On a quadcopter's flat metal deck, bolt heads stick up where the battery has to lie. We need a soft bed that lifts the pack over them. Positions are from the centre of the aircraft, tail toward +y.

- Battery: 35 mm wide, 75 mm long, up to 30 mm high, 155 g, from y = 7 to 82. It slides in from the tail and is strapped down at y = 35; the strap goes through the deck 17.25 mm or more from the centre line.
- Bolt heads, 5.7 mm across and 1.65 mm high, at (±10.8, 53.0) and (±21.1, 55.2).
- A cable tie and its slots take up the deck from y = 72 to 77.
- A 1 mm mat covers this bed.
- The roof is 35 mm above the deck, and the strap takes 1.5 mm of that.
- 200 a year.

Height is what there is least of: 35 mm less a 30 mm pack, the strap and the mat leaves 2.5 mm. The bolt heads need 1.65 mm. I take 2 mm rubber sheet, which holds the mat 0.35 mm above the heads and leaves 0.5 mm over the tallest pack.

It is laser-cut, 34 x 63 mm with rounded corners. The width keeps it inside the strap slots and the outer pair of bolt heads. The length runs from y = 8 to 71 and stops 1 mm before the cable tie's slots; the pack's last 11 mm hang over the tie.

The inner two bolt heads come under the pad, so it has two 7 mm holes for them, with 0.65 mm to spare all round.

The part in CadQuery (millimetres):

```python
"""Battery pad, drawn about its own centre, which lies at y = 39.5 on the aircraft; z = 0 is the top of the deck."""

from math import cos, radians, sin
import cadquery as cq

MOTOR_X, MOTOR_Y = 93, 70.5
SWEEP = 12  # of the arms, from straight across
ARM_BOLTS = (73.5, 84)
CORNER_R = 2
BATTERY = (35, 75, 29)  # the bay takes packs up to 30.5 high under the strap
BATTERY_PAD = (34, 63)
BATTERY_PAD_Y = 39.5
BATTERY_PAD_T = 2
BOLT_CLEAR = 7
SIDES = (-1, 1)


def polar(centre, radius, angle):
    return centre[0] + radius * cos(radians(angle)), centre[1] + radius * sin(radians(angle))


def both_sides(points):
    return [(side * x, y) for side in SIDES for x, y in points]


REAR_AXIS = (MOTOR_X, MOTOR_Y)
BOLTS = both_sides([(x, way * y) for way in SIDES for x, y in (polar(REAR_AXIS, -u, SWEEP) for u in ARM_BOLTS)])

pad = (
    cq.Workplane("XY")
    .rect(*BATTERY_PAD)
    .extrude(BATTERY_PAD_T)
    .edges("|Z")
    .fillet(2 * CORNER_R)
    .faces(">Z")
    .workplane(origin=(0, 0, 0))
    .pushPoints([(x, y - BATTERY_PAD_Y) for x, y in BOLTS if y > 0 and abs(x) < BATTERY[0] / 2])
    .hole(BOLT_CLEAR)
)

result = pad
```
